The right half of the case of a hand-held pipette controller, 10,000 a year, closes on a left half with 2 mm walls, steadies the main board and shows any liquid in the hoses. Measured on the seam, x forward and y up from the heel's front corner, it shares openings for two triggers (height×width 14.6×12 mm, at y 68.0 and 85.2, rising 17° forward), two keys (6×19 mm, at x -66, y 89.2 and 99.0), a 10 mm jack (upright at x -33.3, shoulder at y -13.2) and an 11.6 mm nose neck (at 51.5, 121.9, leaning back 17°, with a 3.2 mm thick fin that reaches 10 mm back from its axis) round which a 34 mm collar seats; the main board's face lies 8.5 mm out, a key board at x -59, and the cell's 19.6 mm foam sleeve (upright at x -29.1, from y 6.8 to 30.8) reaches 8.2 mm out. Ethanol wipes it, the grip may be 45×30 mm at most, and a 50 N knock on the nose pulls the neck's flange with 130 N (50×43/16.5).

Liquid must be seen through the case, and ethanol crazes acrylic, so this half is injection moulded in clear polycarbonate. It is 13 mm deep, for a grip 26 mm thick, with 2 mm walls and 2° of draft. Every side opening crosses the seam, so the mould needs no side slides.

A rebate 1.6 mm deep leaves a 1 mm outer skin, which overlaps a lip on the left half. Three tabs reach 3 mm behind the left wall, so the seam can shift neither in nor out. Three 3 mm countersunk screws, at heel, head and nose, pass through 7 mm bosses.

Five pegs end 8.5 mm from the seam and hold the main board down. They are cored to walls of about 1.2 mm, so that the clear outside does not sink. Rails at the rear hold the key board.

The head is narrower than the 34 mm collar, so a 33 mm ring round the neck gives the collar a seat all the way round.

The model, in CadQuery:

```python
"""Right housing. z = 0 is the seam; x = y = 0 lies 2.5 mm behind and 0.8 mm above the heel's front corner."""

from math import cos, radians, sin, tan
import cadquery as cq

HALF = 13
WALL = 2
DRAFT = 2
FLOOR = HALF - WALL
FRONT, BACK, REAR = 2.5, -38, -63.5
REAR_LOW, REAR_TOP, WEB_Y = 81.5, 105.5, 77.5
RAKE = 17  # head, heel, triggers and nose lean so much against the grip; they are placed by (u, v)
HEEL_V, CHIN_V, HEAD_U, BROW_V, CROWN = -1.5, 100, 97.5, 116.5, (30, 124.5)
EDGE_R, CORNER_R, BACK_R, WEB_R, THROAT_R = 2.5, 3.2, 6, 12, 7
LIP_H, LIP_INSET, PLAY = 1.5, 1, 0.1
RIB, RIB_DRAFT, SKIN = 1.5, 0.6, 1.2
SCREWS = [(-21.5, -1), (-34, 92.5), (37.5, 130)]
SCREW_D = 3
SCREW_HEAD = 6.2
BOSS_D = 7
PEGS, PEG_D = [(-13, 91.5), (-23.5, 87.5), (-23.5, 69), (-24, 51), (-3, 42)], 4.6
RIGHT_TABS = [(BACK, 61, 90, 10), (-39.1, 72.3, 115, 4.5), (-27, 120.8, 20, 9)]  # x, y, direction, width
TAB_REACH = 3
ARM_RIB_U = 50
JACK_X = -30.8
JACK_Y = -14
JACK_D = 10
JACK_L = 11
JACK_BOSS_D = 13
JACK_NOSE_D = 7
BOARD_Z, BOARD_T = 7.5, 1
KEY_Y = (98.2, 88.4)
KEY_W = 6
KEY_L = 19
KEY_RIM = 1
KEY_FLANGE = 1
KEY_PLAY = 0.1
SWITCH_H = 3
KEY_SEAT = REAR + WALL + (KEY_L / 2 + KEY_RIM) * tan(radians(DRAFT))
KEY_BOARD_X, KEY_BOARD_Y, KEY_BOARD_L = KEY_SEAT + KEY_FLANGE + KEY_PLAY + SWITCH_H, 94.5, 20.6
NOSE_U, RING_D, RING_H = 87, 33, 4.4
NECK_D = 11.6
FIN_L = 10
FIN_T = 3.2
MOUNT_H = 9
TRIGGER_V = (80, 63.5)
TRIGGER_U = [(FRONT + v * sin(radians(RAKE))) / cos(radians(RAKE)) for v in TRIGGER_V]
TRIGGER_W = 14.6
TRIGGER_T = 12
TRIGGER_R = 3.5
HOSE_D = 3.5
CELL_X = -26.6
CELL_Y = 6
CELL_Z = -1.6
SLEEVE_D = 19.6
SLEEVE_L = 24
ALONG_Y = cq.Location((0, 0, 0), (1, 0, 0), -90)
HEAD = cq.Location((0, 0, 0), (0, 0, 1), RAKE)
NOSE = HEAD * cq.Location((NOSE_U, CHIN_V, 0)) * ALONG_Y
TRIGGERS = [HEAD * cq.Location((u, v, 0)) for u, v in zip(TRIGGER_U, TRIGGER_V)]
JACK = cq.Location((JACK_X, JACK_Y, 0)) * ALONG_Y


def uv(u, v):
    return (HEAD * cq.Location((u, v, 0))).toTuple()[0][:2]


def turned(*points):
    """A solid of revolution about z, from (diameter, z)."""
    return cq.Workplane("XZ").polyline([(d / 2, z) for d, z in points]).close().revolve(360, (0, 0, 0), (0, 1, 0))


def block(place, length, width, z0, z1, taper=RIB_DRAFT):
    """A rib or wall that narrows from z0 to z1."""
    plane = cq.Plane(place * cq.Location((0, 0, z0)))
    return cq.Workplane(plane).rect(length, width).extrude(z1 - z0, taper=taper)


def post(d, z0, z1):
    """A boss or core pin of diameter d at z1, with draft toward z0."""
    return turned((0, z0), (d + 2 * abs(z1 - z0) * tan(radians(RIB_DRAFT)), z0), (d, z1), (0, z1))


def outline(inset):
    """The side view, inset from the outer face."""
    heel, chin = ((v + FRONT * sin(radians(RAKE))) / cos(radians(RAKE)) for v in (HEEL_V, CHIN_V))
    points = [
        cq.Vector(*p)
        for p in (
            (REAR, REAR_TOP),
            (REAR, REAR_LOW),
            (BACK, WEB_Y),
            (BACK, (HEEL_V + BACK * sin(radians(RAKE))) / cos(radians(RAKE))),
            (FRONT, heel),
            (FRONT, chin),
            uv(HEAD_U, CHIN_V),
            uv(HEAD_U, BROW_V),
        )
    ]
    edges = [cq.Edge.makeLine(a, b) for a, b in zip(points, points[1:])]
    edges.append(cq.Edge.makeThreePointArc(points[-1], cq.Vector(*uv(*CROWN)), points[0]))
    side = cq.Face.makeFromWires(cq.Wire.assembleEdges(edges))

    web, throat = cq.Vector(BACK, WEB_Y), cq.Vector(FRONT, chin)
    corners = [v for v in side.Vertices() if min((v.Center() - p).Length for p in (web, throat)) > 0.1]
    side = side.fillet2D(CORNER_R, corners)
    for at, radius in ((web, WEB_R), (throat, THROAT_R)):
        side = side.fillet2D(radius, [min(side.Vertices(), key=lambda v: (v.Center() - at).Length)])
    wire = side.outerWire()
    return wire.offset2D(-inset)[0] if inset else wire


def form(inset):
    """One half of the body, above the parting plane: small edge radii, and a larger one down the back of the grip."""
    crest = WEB_Y + 1.3 + inset  # here the larger radius runs out
    back, web_r = BACK + inset, WEB_R + inset
    palm = (
        cq.Workplane()
        .moveTo(back, -30)
        .lineTo(80, -30)
        .lineTo(80, 160)
        .lineTo(-80, 160)
        .lineTo(-80, crest)
        .lineTo(back - web_r, crest)
        .tangentArcPoint((web_r, -web_r))
        .close()
        .extrude(HALF - inset, taper=DRAFT)
        .faces(">Z")
        .edges(cq.selectors.BoxSelector((-75, -40, 0), (0, crest + 1, 20)))
        .fillet(BACK_R - inset)
    )
    return (
        cq.Workplane(obj=outline(inset))
        .toPending()
        .extrude(HALF - inset, taper=DRAFT)
        .faces(">Z")
        .edges()
        .fillet(EDGE_R - inset)
        .intersect(palm)
    )


def envelope():
    """The outside of the right half, with the ring that the nosepiece seats on and the boss of the jack."""
    disc = turned((0, -1), (RING_D, -1), (RING_D, 2 * RING_H - 1), (0, 2 * RING_H - 1)).val().moved(NOSE)
    ring = block(HEAD * cq.Location((NOSE_U, CHIN_V + (RING_H - PLAY) / 2, 0)), 2 * RING_D, RING_H + PLAY, 0, RING_D / 2 + 1).intersect(disc)
    barrel = turned((0, -1.7), (JACK_BOSS_D - 1.4, -1.4), (JACK_BOSS_D, -0.7), (JACK_BOSS_D, 7), (0, 7)).val().moved(JACK)
    boss = cq.Workplane(origin=(JACK_X, JACK_Y, 0)).box(40, 40, 20, centered=(True, True, False)).intersect(barrel)
    return form(0).union(ring).union(boss)


def openings():
    """Windows for triggers, keys, jack and nose mount; all lie on the parting plane."""
    cut = cq.Workplane()
    window = (
        cq.Workplane("YZ", origin=(-6, 0, 0))
        .rect(TRIGGER_W + 0.3, TRIGGER_T + 0.3)
        .extrude(10)
        .edges("|X")
        .fillet(TRIGGER_R + 0.15)
    )
    for place in TRIGGERS:
        cut = cut.union(window.val().moved(place))
    for y in KEY_Y:
        cut = cut.union(block(cq.Location((REAR + 1, y, 0)), 4, KEY_W + 0.45, 0, KEY_L / 2 + 0.15))
    jack = turned(
        (0, -3),
        (JACK_NOSE_D + 0.6, -3),
        (JACK_NOSE_D + 2 * PLAY, -2 * PLAY),
        (JACK_D + 2 * PLAY, -PLAY),
        (JACK_D + 2 * PLAY, JACK_L),
        (0, JACK_L),
    )
    neck = cq.Workplane().cylinder(6, NECK_D / 2 + PLAY)
    fin = cq.Workplane().box(FIN_L + PLAY, FIN_T + PLAY, 6).translate((-(FIN_L + PLAY) / 2, 0, 0))
    return cut.union(jack.val().moved(JACK)).union(neck.union(fin).val().moved(NOSE))


def shell():
    """What both halves share, as on the right one: wall, screw bosses, the ribs in the arm and the key board's rails."""
    inside = cq.Workplane()
    for x, y in SCREWS:
        inside = inside.union(post(BOSS_D, FLOOR + 1, 0).translate((x, y, 0)))
    foot = cq.Location((*SCREWS[0], 0)) * HEAD * cq.Location((0, -BOSS_D / 2 - 0.5, 0))
    inside = (
        inside.union(block(foot, 2 * RIB, 3, FLOOR + 1, LIP_H + 0.2))
        .union(block(HEAD * cq.Location((ARM_RIB_U, CHIN_V + 11, 0)), RIB, 26, FLOOR + 1, HOSE_D))
        .union(block(HEAD * cq.Location((NOSE_U, CHIN_V + MOUNT_H + 5.5, 0)), RIB, 10, FLOOR + 1, LIP_H + 0.2))  # over the nose mount
    )
    for y, length in ((REAR_LOW + 1.6, 5), (KEY_BOARD_Y + KEY_BOARD_L / 2 + 1.5, 6)):
        inside = inside.union(block(cq.Location((KEY_BOARD_X + BOARD_T / 2, y, 0)), BOARD_T + 2 * RIB + 0.5, length, FLOOR + 1, LIP_H + 0.2))
    key_board = block(cq.Location((KEY_BOARD_X + BOARD_T / 2, KEY_BOARD_Y, 0)), BOARD_T + 0.3, KEY_BOARD_L + 0.6, 0, FLOOR)
    inside = inside.cut(key_board).intersect(form(WALL / 2))
    return envelope().cut(form(WALL)).union(inside)


def band(outer, inner, z0, z1):
    """A strip that follows the wall, between two insets."""
    core = cq.Workplane(obj=outline(inner)).toPending().extrude(z1 - z0)
    return cq.Workplane(obj=outline(outer)).toPending().extrude(z1 - z0).cut(core).translate((0, 0, z0))


def tab_blocks(tabs, root, tip):
    """Tabs that reach over the seam, behind the other half's wall."""
    blocks = cq.Workplane()
    for x, y, angle, width in tabs:
        blocks = blocks.union(block(cq.Location((x, y, 0), (0, 0, 1), angle), width, 2 * (WALL + 1.6), root, tip))
    return blocks


def countersink():
    return turned((0, HALF), (SCREW_HEAD + 0.2, HALF), (SCREW_HEAD + 0.2, HALF - 0.3), (SCREW_D + 0.3, HALF - 1.85), (0, HALF - 1.85))


def make_right_housing():
    below = cq.Workplane(obj=outline(LIP_INSET + PLAY)).toPending().extrude(-TAB_REACH)
    tabs = tab_blocks(RIGHT_TABS, FLOOR + 1, -TAB_REACH).intersect(form(LIP_INSET + PLAY).union(below))
    half = shell().union(tabs).cut(band(LIP_INSET, WALL + 0.2, -4, LIP_H + PLAY))
    for x, y in PEGS:  # hold the board down
        half = half.union(post(PEG_D, FLOOR + 1, BOARD_Z + BOARD_T).translate((x, y, 0)))
        half = half.cut(post(PEG_D - 2 * SKIN, BOARD_Z, FLOOR).translate((x, y, 0)))
    half = half.union(block(cq.Location((CELL_X - 1.5, CELL_Y + SLEEVE_L - 6, 0)), 4, RIB, FLOOR + 1, CELL_Z + SLEEVE_D / 2 - 0.4))  # presses on the cell's sleeve
    for x, y in SCREWS:
        half = half.cut(countersink().translate((x, y, 0)))
        half = half.cut(post(SCREW_D + 0.3, -1, HALF - 1.85).translate((x, y, 0)))
    return half.cut(openings())


result = make_right_housing()
```
